A wall-mounted car charger keeps its mains parts in a plastic tub, and this part must keep rain and dust (IP54) out of the joint between the tub and its 2.5 mm polycarbonate lid, outdoors from −25 to +40 °C, with the air inside up to about 72 °C. The tub's rim is a flat band 2.4 mm wide, 162 × 244 mm outside with 10 mm corner radii; the lid has a groove centred on that band, 4.5 mm deep, 4 mm wide at its mouth and 3.8 mm at its floor, and solid stops hold that floor 2.8 mm above the rim. Ten screws up to 90 mm apart hold the lid, which electricians take off and refit; 20,000 chargers a year need one each.

The stops fix the gap at 2.8 mm, so the sheet's thickness alone sets the squeeze. A 4 mm sheet gives (4 − 2.8) / 4 = 30%. A 3 mm sheet would be squeezed by only 7%, which leaves little for an uneven rim; a 5 mm sheet would be squeezed by 44% and push harder on the lid.

The lid is thin and its screws are up to 90 mm apart, so a firm rubber would bow it between them. I use closed-cell silicone sponge: it is soft, stays elastic from −25 to 72 °C, and doesn't soak up water at its cut edges.

The band is 4 mm wide. It covers the 2.4 mm rim with 0.8 mm to spare on each side, and the groove's narrower floor grips it when the lid is lifted off. The ring measures 163.6 × 245.6 mm outside. A steel-rule die cuts outline and window from flat sheet in one stroke, so the ring has no joint that could leak.

The part in build123d (millimetres):

```python
"""Gasket."""

from math import copysign, radians, tan
from build123d import *

DRAFT = 0.6
TUB_W, TUB_H, TUB_R, TUB_LOW, RIM = 162, 244, 10, 42, 2.4  # sealed room
TUB_MID = (0, TUB_LOW + TUB_H / 2)
GASKET_W = 4
GASKET_H = 4
SUB = Mode.SUBTRACT


def level(z0, z1):
    return Plane((0, 0, z0), x_dir=(copysign(1, z1 - z0), 0, 0), z_dir=(0, 0, z1 - z0))


def pad(w, h, r, z0, z1, draft=DRAFT):
    """Rectangular, w x h at z0, drafted toward z1."""
    with BuildPart() as p:
        with BuildSketch(level(z0, z1)):
            RectangleRounded(w, h, r) if r else Rectangle(w, h)
        extrude(amount=abs(z1 - z0), taper=draft)
    return p.part


width = GASKET_W
z0 = 0
z1 = -GASKET_H
draft = 0

w, h, r = TUB_W - RIM, TUB_H - RIM, TUB_R - RIM / 2
slim = width - 2 * abs(z1 - z0) * tan(radians(draft))
with BuildPart() as p, Locations(TUB_MID):
    add(pad(w + width, h + width, r + width / 2, z0, z1, draft))
    add(pad(w - slim, h - slim, r - slim / 2, z1, z0, draft), mode=SUB)

result = p.part
```
